In a robot's tracked foot, the belt's rear wheel runs round the outside of the knee's drive. Two adapter rings, one at each end of the wheel, carry its bearings on that drive's drum.

Datum: the inner face of the foot's side plate, which the ring stands against.
- The drum is 146 mm across, of aluminium, with 72 shallow flutes 0.6 mm deep. It may not be drilled.
- Thin-section bearing: 152.4 mm bore, 6.35 mm wide, from 1 to 7.35 mm beyond the datum.
- The wheel starts 1 mm from the side plate.
- One wheel bears up to 1.2 kN of weight and the pull of two belt runs, 0.8 kN each, shared by the two rings.
- The wheel turns at about 40 rpm; the ring stands still.
- Grit and water may get in.
- 8 a year.

Between drum and bearing there are 3.2 mm a side, too little for screws, and the drum may not be drilled anyway. So the ring is bonded. Its bore is 146.06 mm, which leaves 0.03 mm all round for the adhesive. The drum's flutes fill with it as well.

The ring is turned from 6061-T6, so it expands with the aluminium drum and doesn't strain the bond. The load presses it onto the drum over its whole width, and a 3.2 mm wall only passes that on.

The journal is 152.38 mm, for retaining compound, and ends level with the bearing at 7.35 mm. Next to the side plate a shoulder, 155.4 mm across and 0.5 mm thick, stays 0.5 mm short of the bearing. If the compound ever let go, the bearing would stop there and not rub on the plate.

The model, in CadQuery:

```python
"""Heel ring."""

import cadquery as cq

BOND = 0.06
RETAIN = 0.02
END_FLOAT = 0.5  # gap between the shoulder and the bearing
DRUM = 146
LINK_W = 104
PLATE_T = 10
WHEEL_W = 82
HEEL_BEARING = (152.4, 165.1, 6.35)


def heel_ring():
    """Bonded on the knee drive's drum, against a side plate at z = 0."""
    bore, journal, gap = (DRUM + BOND) / 2, (HEEL_BEARING[0] - RETAIN) / 2, LINK_W / 2 - PLATE_T - WHEEL_W / 2
    top = gap + HEEL_BEARING[2]
    return (
        cq.Workplane("XZ")
        .polyline([
            (bore, 0),
            (journal + 1.5, 0),
            (journal + 1.5, gap - END_FLOAT),
            (journal, gap - END_FLOAT),
            (journal, top),
            (bore, top),
        ])
        .close()
        .revolve(360, (0, 0, 0), (0, 1, 0))
        .faces(">Z").edges().chamfer(0.3)
        .faces("<Z").edges(cq.selectors.RadiusNthSelector(0)).chamfer(0.3)
    )


result = heel_ring()
```
